Ladders and walkway struts are bolted to a crane's frame at 14 places, on box sections with walls of 4 to 10 mm, some only 50 mm wide. Each ladder or strut ends in a 6 mm plate of 130 x 80 mm with two M10 x 16 bolts in 12 mm holes, 48 mm to either side of its middle. The frame needs a seat for it that holds the threads, since inside most of these sections no spanner can reach a nut. A joint carries up to 3 kN in any direction, indoors. Seventy a year, all alike.

A 4 mm tube wall holds too little M10 thread, so a separate plate, welded to the section, carries it. The bolts pass the 6 mm plate and reach 10 mm further. A 12 mm seat gives them a full 10 mm of thread and stops them 2 mm short of any wall behind.

Its outline matches the plate it receives, 130 x 80 mm with 10 mm corners, so the faces meet fully and no ledge collects dirt. The bolts sit 17 mm from the ends. With 3 kN across, each carries 1.5 kN, about 26 MPa in an M10.

S235 welds easily and is strong enough. The laser cuts the blank, and the two holes are drilled and tapped right through before welding. Against a wall the tap's lead, about 3 mm, would leave only 9 mm of full thread, and the bolts would jam before they clamp. Spare bolts keep spatter out of the threads during welding, and the 12 mm holes in the ladder's or strut's plate take up the little that heat shifts them.

The model, in CadQuery:

```python
"""Small pad."""

import cadquery as cq

SMALL_PLATE = (130, 80)
SMALL_PAD_T = 12
SMALL_BOLTS = [(-48, 0), (48, 0)]

size = SMALL_PLATE
thick = SMALL_PAD_T
bolts = SMALL_BOLTS
bolt_hole = 10

result = (
    cq.Workplane("XY")
    .rect(*size)
    .extrude(thick)
    .edges("|Z")
    .fillet(10)
    .faces(">Z")
    .workplane(origin=(0, 0, thick))
    .pushPoints(bolts)
    .hole(bolt_hole)
)
```
